This is the rear and top shell of a robot's head, which must come off for service. Measured from the nod axis, with the turning axis as the middle, the crown is 227 mm up; the head is 152 mm wide at most and reaches 88 mm back. The shell's lower edge follows a trim that runs 139 mm up at the back and drops to 48 at the front, and its front edge surrounds a dark visor, which is glued to the trim after the shell is on. Inside, two pillars end in faces 56 mm behind the middle, 20 mm to either side and 150 up, drilled for 2.9 x 13 tapping screws. A microphone board, 40 by 16 by 4 mm, must hear visitors on all sides. The head gets knocked and wiped; 100 a year.

With a double-curved shell at 100 a year I print rather than pay for a mould: ABS, 2.6 mm thick, on sparse supports that come off a dome easily, then filled and painted black.

The screws are the awkward part, because the pillars end some 30 mm inside the skin. Two tubes, 11 mm outside and 7 inside, run in from the back to the pillars. The screw heads sit at their bottom and clamp 4 mm of plastic there, so tightening them does not pull the skin in. A groove 12 mm high and 1 mm deep runs round the back at the same height, and the two openings lie in it, where they look intended.

The microphones go under the crown, the one place that faces everybody. A flat inside takes the board, and four 2.5 mm holes, drilled clear after printing, let the sound in. They would also let a wet cloth drip onto the microphones, so a waterproof acoustic membrane goes between the board and the flat, with adhesive on both faces and free over each hole. Water left in a hole can muffle that microphone until it dries.

Round the visor I leave 0.4 mm. A shell that followed the trim down to 48 mm would not come off once the visor is glued in. Its two cheeks would reach down to where the visor extends only some 45 mm to either side, and higher up it widens to 70: they would catch after a lift of about 1 mm, and the trim, which rises toward the back, would stop the shell from sliding backward. So the shell's lower edge runs level at 139 mm from the back to the visor, which is widest there, and the shell lifts straight off. The cheeks below belong to the trim: I ask its designer to raise its upper edge to 139 mm all the way, which is 91 mm more at the front.

CAD program (CadQuery, mm):

```python
"""Skull. z counts from the floor, with the nod axis at z = 1378; y points backward."""

import math
import cadquery as cq

HEAD = ((1388, 17, -83, -54, 2), (1395, 30, -91, -36, 2.1), (1410, 43, -97, -12, 2.2), (1440, 58, -103, 32, 2.2), (1475, 70, -106, 68, 2.2),
        (1515, 76, -105, 88, 2.2), (1550, 74, -98, 86, 2.2), (1578, 61, -80, 72, 2.1), (1596, 40, -54, 47, 2), (1605, 13, -20, 14, 2))
SHELL_WALL = 2.6
BOND = 0.1
VISOR_EDGE = ((0, 1398), (22, 1400), (36, 1411), (47, 1430), (59, 1462), (68, 1500), (69, 1535), (60, 1567), (38, 1585), (0, 1591))
JAW_TOP = 1517  # level, where the visor is widest, so that the skull lifts off past it
SKULL_GROOVE = (1522, 12, 1, 12)  # round the back, above the jaw trim: lower edge, height, depth, front end
SKULL_SCREW = (20, 1528)
CLEARANCE = {2: 2.4, 2.5: 2.9, 3: 3.4, 4: 4.5, 5: 5.5, 6: 6.6, 8: 9}
SIDES = (1, -1)


def blend(rows, z):
    """The row at height z, on curves that pass through the given rows and never overshoot them."""
    k = min(max(sum(r[0] <= z for r in rows) - 1, 0), len(rows) - 2)
    rate = lambda i: [(b - a) / (rows[i + 1][0] - rows[i][0]) for a, b in zip(rows[i], rows[i + 1])]
    slope = lambda i: [2 * p * q / (p + q) if p * q > 0 else 0 for p, q in zip(rate(max(i - 1, 0)), rate(min(i, len(rows) - 2)))]
    h = rows[k + 1][0] - rows[k][0]
    t = min(max((z - rows[k][0]) / h, 0), 1)
    past = z - rows[k][0] - t * h
    return [(1 + 2 * t) * (1 - t) ** 2 * a + t * (1 - t) ** 2 * h * p + t * t * (3 - 2 * t) * b + t * t * (t - 1) * h * q + past * (q if t else p)
            for a, b, p, q in zip(rows[k], rows[k + 1], slope(k), slope(k + 1))]


def skin_point(z, turn):
    _, half, front, back, n = blend(HEAD, z)
    mid = (front + back) / 2
    c, s = math.cos(turn), math.sin(turn)
    r = (abs(c) ** n + abs(s) ** n) ** (-1 / n)
    return cq.Vector(r * c * half, mid + r * s * (back - mid), z)


def skin_normal(z, turn):
    along = skin_point(z, turn + 1e-3) - skin_point(z, turn - 1e-3)
    return along.cross(skin_point(z + 0.1, turn) - skin_point(z - 0.1, turn)).normalized()


def under_skin(z, turn, wall):
    """The point at height z that lies a wall's thickness under the skin."""
    at, out = z, cq.Vector(0, 0, 0)
    for _ in range(3 if wall else 0):
        out = skin_normal(at, turn)
        at = z + wall * out.z
    p = skin_point(at, turn) - out * wall
    return cq.Vector(p.x, p.y, z)


def head_body(wall, step=8):
    """The solid that lies a wall's thickness under the skin."""
    z0, z1 = HEAD[0][0] + wall, HEAD[-1][0] - wall
    levels, wires, count = max(round((z1 - z0) / step), 4), [], 36
    for k in range(levels + 1):
        share = k / levels - math.sin(2 * math.pi * k / levels) / 8
        z = z0 + (z1 - z0) * share
        points = [under_skin(z, 2 * math.pi * (i / count + 0.26), wall) for i in range(count)]
        edge = cq.Edge.makeSpline(points, periodic=True, parameters=list(range(count + 1)))
        wires.append(cq.Wire.assembleEdges([edge]))
    return cq.Workplane(obj=cq.Solid.makeLoft(wires))


def visor_room(grow):
    middle = (VISOR_EDGE[0][1] + VISOR_EDGE[-1][1]) / 2
    half = [(x * (1 + grow / 60), z + grow * (z - middle) / 90) for x, z in VISOR_EDGE]
    behind = (
        cq.Workplane("YZ")
        .polyline([(-68, 1380), (-8, 1510), (-8, 1620), (10, 1620), (10, 1380)])
        .close()
        .extrude(100, both=True)
    )
    return (
        cq.Workplane("XZ")
        .spline([*half, *[(-x, z) for x, z in half[-2:0:-1]]], periodic=True, makeWire=True)
        .extrude(130)
        .cut(behind)
    )


SKULL_PILLAR, VISOR_GAP = (46, 56), 0.4  # the visor goes on after the skull
SCREW_SEAT = SKULL_PILLAR[1] + 4
SKULL_SCREWS = [(s * SKULL_SCREW[0], SKULL_SCREW[1]) for s in SIDES]
MICROPHONE_Z = 1597  # the flat; a waterproof acoustic membrane lies between it and the board
SOUND_PORT_D = 2.5
SOUND_PORTS = [(x, 0) for x in (-15, -5, 5, 15)]


def screw_holes(y, d, depth):
    """Holes on the skull's screw axes that start at y and run forward."""
    return cq.Workplane("XZ", origin=(0, y, 0)).pushPoints(SKULL_SCREWS).circle(d / 2).extrude(depth)


microphone_flat = (
    cq.Workplane("XY", origin=(0, 0, MICROPHONE_Z))
    .rect(42, 18)
    .extrude(HEAD[-1][0] - MICROPHONE_Z)
)
room = (
    head_body(SHELL_WALL)
    .cut(screw_holes(SCREW_SEAT + 40, 11, 44 - BOND))
    .cut(microphone_flat)
)

low, height, depth, front = SKULL_GROOVE
groove = (
    cq.Workplane("YZ")
    .center(front + 100, low + height / 2)
    .slot2D(200, height)
    .extrude(100, both=True)
    .cut(head_body(depth))
)

below_jaw_top = (
    cq.Workplane("XY", origin=(0, 0, JAW_TOP))
    .rect(300, 300)
    .extrude(HEAD[0][0] - 1 - JAW_TOP)
)
sound_ports = (
    cq.Workplane("XY", origin=(0, 0, MICROPHONE_Z - 1))
    .pushPoints(SOUND_PORTS)
    .circle(SOUND_PORT_D / 2)
    .extrude(HEAD[-1][0] + 2 - MICROPHONE_Z)
)

skull = (
    head_body(0)
    .cut(groove)
    .cut(room)
    .cut(below_jaw_top)
    .cut(visor_room(VISOR_GAP))
    .cut(screw_holes(SCREW_SEAT, CLEARANCE[3], 4))
    .cut(screw_holes(SCREW_SEAT + 40, 7, 40))
    .cut(sound_ports)
)

result = skull
```
